Background: this closes the lower end of a vacuum pump, below the motor. The pump, up to 14 kg, also stands on it on the bench. Depths are from the flat joint with the motor housing above.

- Motor housing: a spigot, 65.75 mm diameter, reaches 12.5 mm down. Its joint face is flat, 94 mm across.
- Inside: windings, 54 mm diameter, down to 18.5; the spinning shaft's end down to 19.
- Four M4 × 50 screws come from below, on an 82 mm circle. Their heads must bear at 18.5 deep to reach the threads above, and may not stand out below.
- Four rubber feet, 10 mm wide, are stuck on underneath.
- One atmosphere outside, under 1 mbar inside; the joint is tight and can be opened for service.
- 1,000 a year.

A round cup, turned from aluminium 6061, closes the end without a weld or a second joint.

It is 23.5 mm high with a 3 mm floor, so the inside is 20.5 deep and the shaft's end turns 1.5 mm above the floor. Air pressure hardly troubles that floor: 0.75 × 0.101 × 33² / 3² = 9 MPa with a clamped rim.

The 66 mm bore takes the motor housing's spigot. At its mouth an open step, 2.6 wide and 1.5 deep, holds an O-ring of 2 mm cord. The flat joint faces close metal to metal and squeeze it by 25%, whatever the screws' torque.

The wall is thick because it carries the screws: 4.5 mm holes, with 8 mm counterbores 5 deep, which put the heads at 18.5 and below the surface. The outside is 100 mm, which leaves flat ground for the feet on an 87 mm circle between the screws.

The part in FreeCAD (millimetres):

```python
"""End cover. z = 0 is its underside and z points up; the joint with the motor housing is at z = 23.5."""

import math

import FreeCAD as App
import Part
from FreeCAD import Vector

EDGE = 0.4  # broken edges
FOOT_H = 3
MOTOR_Z = 26.5  # joint of end cover and motor housing, over the bench
GLAND = {1.5: (1.15, 2), 2: (1.5, 2.6), 3: (2.3, 4)}
PILOT_D = 66
COVER_D, COVER_CHAMFER, COVER_FLOOR = 100, 3, 3
MOTOR_BOLTS = (82, 4, 60)
COVER_SINK = 5
CLEAR = {3: 3.4, 4: 4.5, 5: 5.5, 6: 6.6}
HEAD_ROOM = {4: 8, 5: 9.5}


def circle(pattern, z=0):
    """The places on a bolt circle."""
    d, count, first = pattern
    angles = [math.radians(first + 360 * k / count) for k in range(count)]
    return [Vector(d / 2 * math.cos(a), d / 2 * math.sin(a), z) for a in angles]


top = MOTOR_Z - FOOT_H
depth, width = GLAND[2]

# Half section through (radius, height) corners
section = [
    (0, 0),
    (COVER_D / 2 - EDGE, 0),
    (COVER_D / 2, EDGE),
    (COVER_D / 2, top - COVER_CHAMFER),
    (COVER_D / 2 - COVER_CHAMFER, top),
    (PILOT_D / 2 + width, top),
    (PILOT_D / 2 + width, top - depth),
    (PILOT_D / 2, top - depth),
    (PILOT_D / 2, COVER_FLOOR),
    (0, COVER_FLOOR),
]
points = [Vector(r, 0, z) for r, z in section]
profile = Part.Face(Part.makePolygon(points + points[:1]))
cover = profile.revolve(Vector(0, 0, 0), Vector(0, 0, 1), 360)

# Bolt holes, with the heads sunk into the underside
for place in circle(MOTOR_BOLTS):
    cover = cover.cut(Part.makeCylinder(CLEAR[4] / 2, top, place))
    cover = cover.cut(Part.makeCylinder(HEAD_ROOM[4] / 2, COVER_SINK, place))

result = cover
Part.show(result)
```
